The belly of a small quadcopter opens for its battery, and this door carries the cell. The user must open it by hand, without tools.

Datum: midway between the rotors, on the floor; z up, nose toward -y; mm.

- Cell: soft pouch with a protection board in its front 4 mm, 20 × 35 × 9 in all, 11 g, from y 3.5 to 38.5. The board's underside is 2 mm above the pouch's. The cell must stay in the door when that is taken off, and needs air.
- Deck: from z 22.6 to 23.3. Slots at x ±(15.0 to 16.1), y 0 to 6.7 and 33.7 to 40.4. Guide fins under it at y -2.8 and 29 reach x ±15.0 and down to z 17.
- Chin ahead: ends at y -8.3, with a lip 10 wide at y -9.4 to -8.6, top at z 8.3.
- Belly: underside at z 6.5, half width 14.1 there and 15.9 at the deck; tail ends at y 56. Nothing may stand more than 1 mm below it.
- Motion: 4.2 back, then down.
- Load: door and cell, 14 g, in a 1 m fall (0.14 J).
- 200,000 a year.

The given motion suits hooks. Four rise through the slots and reach 3.4 mm forward over the deck when shut; 4.2 mm of travel frees them. Their tops are tapered to find the slots.

A latch must bend at every battery change, so the door is injection moulded in polypropylene, with 0.7 mm walls. The latch is a tongue of the floor, 7.2 mm wide and 1.9 mm thick, with a 0.8 mm barb behind the chin's lip. The barb, 12.1 mm from the root, must lift 0.8 mm. Pressed at the front finger rib, 7.8 mm from the root, the tongue strains by 3 × 1.9 × 0.8 / (7.8 × (3 × 12.1 - 7.8)) = 2.1 %, which polypropylene bears. It lies in a shallow dish, so its finger ribs stay above the belly's flat face.

Four corners box in the cell. Only 6.4 mm is free above it, so the pouch cannot rise clear of the rear two, 7.5 mm high, in a fall. The front two stand beside the protection board, whose underside starts 2 mm up: it can rise to 8.4 mm, and would pass over corners of 7.5 mm by 0.9 mm. If the cell's front tips up into the deck's window, which ends at y 12, the board reaches at most 2 + 6.4 × 35 / 26.5 = 10.5 mm. So the front corners are 11 mm high. Two beaded clips hold it when the door is off. Five slanted vents in each flank, and the hooks' undersides, need a slide on each side of the mould.

The model, in CadQuery:

```python
"""Battery door."""

import math
import cadquery as cq

THIN = 0.7  # the door's wall, in PP
DRAFT = 1
SEAM = 0.1  # gap between neighbouring covers
DECK_Z = 22.6
FLOOR_Z = DECK_Z + THIN
TAIL = [(15.9, 45), (14.4, 51.5), (8.4, 56)]  # corners of the tail, in plan
BELLY_Z, BELLY_X, BELLY_EDGE, BELLY_SEAM_Y = 6.5, 14.1, 2.2, -8.3
TAIL_RAKE = [10, 16, 20]  # lean of the tail's facets below the deck
HOOKS_Y = (0, 33.7)
HOOK_POST = 2.5
HOOK_L = 3.5
HOOK_H = 2
DOOR_PLAY = 0.2
LATCH_X, LATCH_ROOT, LATCH_SLIT, LATCH_SINK, DISH_X, DISH_Y = 3.6, 2.5, 0.8, 0.5, 6, 5.5
LATCH_T = 1.9
LATCH_NOSE = 3.2
LIP_H = 1.1
BARB = 0.8
CRADLE_H, CRADLE_LEG, CRADLE_PLAY, CLIP_L, CLIP_GRIP, CLIP_BEAD = 7.5, 3.5, 0.3, 6, 0.03, 0.25  # round the cell
CRADLE_FRONT_H = 11  # beside the protection board, whose underside lies higher than the pouch's
VENTS, VENT_Y, VENT_Z, VENT_PITCH, VENT_W, VENT_L = 5, -4, 16.8, 2.1, 1, 4.4
GRIP_Y, GRIP_L = 42, 13
CELL_W, CELL_L, CELL_T, CELL_Y = 20, 35, 9, 23
SIDES = (1, -1)
LEAN = math.tan(math.radians(DRAFT))


def block(x0, x1, y0, y1, z0, z1):
    return cq.Workplane().box(x1 - x0, y1 - y0, z1 - z0, centered=False).translate((x0, y0, z0))


def rib(x0, x1, y0, y1, root, tip, lean=LEAN * 0.7):
    """A drafted block, with these sizes at its tip."""
    more = abs(tip - root) * lean
    return (
        cq.Workplane(origin=((x0 + x1) / 2, (y0 + y1) / 2, root))
        .rect(x1 - x0 + 2 * more, y1 - y0 + 2 * more)
        .workplane(offset=tip - root)
        .rect(x1 - x0, y1 - y0)
        .loft(ruled=True)
    )


def both_sides(shape):
    return shape.mirror("YZ", union=True)


def beyond(a, b, z, lean, inset=0):
    """All beyond the plane over the plan line a to b at height z, facing to its right, and leaning in by so many degrees as it rises."""
    out = cq.Vector(b[1] - a[1], a[0] - b[0], 0).normalized()
    normal = out * math.cos(math.radians(lean)) + cq.Vector(0, 0, math.sin(math.radians(lean)))
    plane = cq.Plane(cq.Vector(a[0], a[1], z) - normal * inset, normal=normal)
    return cq.Workplane(plane).rect(300, 300).extrude(150)


TAIL_LINES = list(zip(TAIL, TAIL[1:] + [(0, TAIL[-1][1])]))


def belly(inset):
    """The battery bay as a solid body; it runs up through the deck."""
    half = TAIL[0][0]
    lean = -math.degrees(math.atan2(half - BELLY_X, DECK_Z - BELLY_Z))
    facets = [((half, 0), (half, 1), lean)]
    facets += [(a, b, -rake) for (a, b), rake in zip(TAIL_LINES, TAIL_RAKE)]
    body = block(-20, 20, -20, 60, BELLY_Z + inset, DECK_Z + 0.4 + 2 * inset)
    for a, b, angle in facets:
        waste = beyond(a, b, DECK_Z, angle, inset)
        body = body.cut(waste).cut(waste.mirror("YZ"))
    return body.faces("<Z").edges("not <Y").fillet(BELLY_EDGE - inset)


def belly_seam(shift):
    """All ahead of the seam between chin and door."""
    return beyond((0, BELLY_SEAM_Y + shift), (1, BELLY_SEAM_Y + shift), DECK_Z, DRAFT)


HOOK_X, DOOR_TOP, DOOR_FLOOR = TAIL[0][0] - THIN / 2, DECK_Z - SEAM, BELLY_Z + THIN
CELL_END, POUCH_END = CELL_Y - CELL_L / 2 - 2, CELL_Y - CELL_L / 2 + 2  # the protection board lies between them
CLIP_X, CLIP_Z = CELL_W / 2 - CLIP_GRIP, DOOR_FLOOR + CELL_T - 1.25


def hook(y):
    """It passes up through the deck and slides forward over it; its top is tapered, to find the slot."""
    tip, top = y - HOOK_L + SEAM, FLOOR_Z + HOOK_H
    x0, x1 = HOOK_X - THIN / 2, HOOK_X + THIN / 2
    section = (
        cq.Workplane("XZ")
        .polyline([(x0, DOOR_TOP), (x1, DOOR_TOP), (x1, top - 0.5), (x1 - 0.125, top), (x0 + 0.125, top), (x0, top - 0.5)])
        .close()
        .extrude(60, both=True)
    )
    return (
        cq.Workplane("YZ", origin=(x0, 0, 0))
        .polyline([(y, DOOR_TOP), (y + HOOK_POST, DOOR_TOP), (y + HOOK_POST, top - 0.7), (y + HOOK_POST - 0.7, top), (tip + 0.7, top), (tip, top - 0.7),
                   (tip, FLOOR_Z + 0.6), (tip + 0.9, FLOOR_Z + DOOR_PLAY), (y, FLOOR_Z + DOOR_PLAY)])
        .close()
        .extrude(THIN)
        .intersect(section)
    )


def cell_clip():
    """A sprung jaw on the cell's side, whose bead snaps over its shoulder."""
    back, top = CLIP_X + THIN, CLIP_Z + 1.2
    outline = [(CLIP_X - 0.07, DOOR_FLOOR - 0.1), (back + 0.1, DOOR_FLOOR - 0.1), (back, top), (CLIP_X + 0.1, top), (CLIP_X - CLIP_BEAD, CLIP_Z + 0.3), (CLIP_X - CLIP_BEAD, CLIP_Z), (CLIP_X, CLIP_Z - 0.5)]
    ends = [cq.Wire.makePolygon([cq.Vector(x, CELL_Y + s * (CLIP_L / 2 + (top - z) * LEAN), z) for x, z in outline], close=True) for s in SIDES]
    return cq.Workplane(obj=cq.Solid.makeLoft(ends, True))


front = BELLY_SEAM_Y + 2 * SEAM
catch, tongue = DOOR_FLOOR + LIP_H + SEAM, BELLY_Z + LATCH_SINK
side, root = CELL_W / 2 + CRADLE_PLAY, DOOR_FLOOR - 0.1

door = belly(0).cut(belly(THIN))

# The latch lies in a dish, above the belly's face; behind it a thick root, which also stops the pouch
dish_wall = (
    cq.Workplane(origin=(0, DISH_Y + THIN - 10, root))
    .rect(2 * (DISH_X + THIN), 20)
    .extrude(tongue + THIN - root)
    .edges("|Z")
    .fillet(3)
)
dish = (
    cq.Workplane(origin=(0, DISH_Y - 10, BELLY_Z))
    .placeSketch(cq.Sketch().rect(2 * DISH_X, 20).vertices().fillet(2.5))
    .extrude(LATCH_SINK, taper=60)
)
door = (
    door.union(dish_wall)
    .union(block(-LATCH_X, LATCH_X, -12, LATCH_ROOT, root, tongue + LATCH_T))
    .union(block(-20, 20, LATCH_ROOT, POUCH_END - SEAM, root, tongue + LATCH_T).intersect(belly(THIN / 2)))
    .cut(dish)
    .cut(belly_seam(2 * SEAM))
    .cut(block(-30, 30, -30, 70, DOOR_TOP, 40))
)
for y in HOOKS_Y:
    door = door.union(both_sides(hook(y)))

# Latch: a ribbed tongue of the floor, with a barb that drops behind the chin's lip
door = door.cut(both_sides(block(LATCH_X, LATCH_X + LATCH_SLIT, -12, LATCH_ROOT, 5, 9)))
barb = (
    cq.Workplane("YZ")
    .polyline([(front - 0.2, tongue), (front + 2, tongue), (front + 2, tongue + LATCH_T), (front + 0.6, catch + 1.05), (front - LATCH_NOSE + 0.7, catch + 0.9), (front - LATCH_NOSE, catch + 0.55),
               (front - LATCH_NOSE, catch + 0.15), (front - 1.9, catch - SEAM - BARB), (front - 1.5, catch - SEAM - BARB), (front - 1.5, catch), (front - 0.2, catch)])
    .close()
    .extrude(LATCH_X - 0.8, both=True)
)
latch_ribs = (
    cq.Workplane(origin=(0, front + 6.2, tongue))
    .rarray(1, 3.4, 1, 3)
    .rect(2 * LATCH_X - 1.4, 1.4)
    .extrude(SEAM - LATCH_SINK)
    .edges("|Z")
    .fillet(0.6)
)
grip = cq.Workplane(origin=(0, GRIP_Y, BELLY_Z)).rect(GRIP_L, 1.4).extrude(-0.4).edges("|Z").fillet(0.6)
door = door.union(barb).union(latch_ribs).union(grip)

# Slanted vents in both flanks
vents = (
    cq.Workplane("YZ")
    .pushPoints([(VENT_Y + k * VENT_PITCH, VENT_Z) for k in range(VENTS)])
    .slot2D(VENT_L, VENT_W, 65)
    .extrude(20, both=True)
)
door = door.cut(vents)

# Four corners, higher than the room over the cell, box it in, and two clips keep it in the door
for end, way, height in ((CELL_END - CRADLE_PLAY, -1, CRADLE_FRONT_H), (CELL_END + CELL_L + CRADLE_PLAY, 1, CRADLE_H)):
    across, along = sorted((end, end + way * THIN)), sorted((end - way * CRADLE_LEG, end + way * THIN))
    corner = rib(side - CRADLE_LEG, side + THIN, *across, root, DOOR_FLOOR + height).union(rib(side, side + THIN, *along, root, DOOR_FLOOR + height))
    door = door.union(both_sides(corner))
door = door.union(both_sides(cell_clip()))

result = door
```
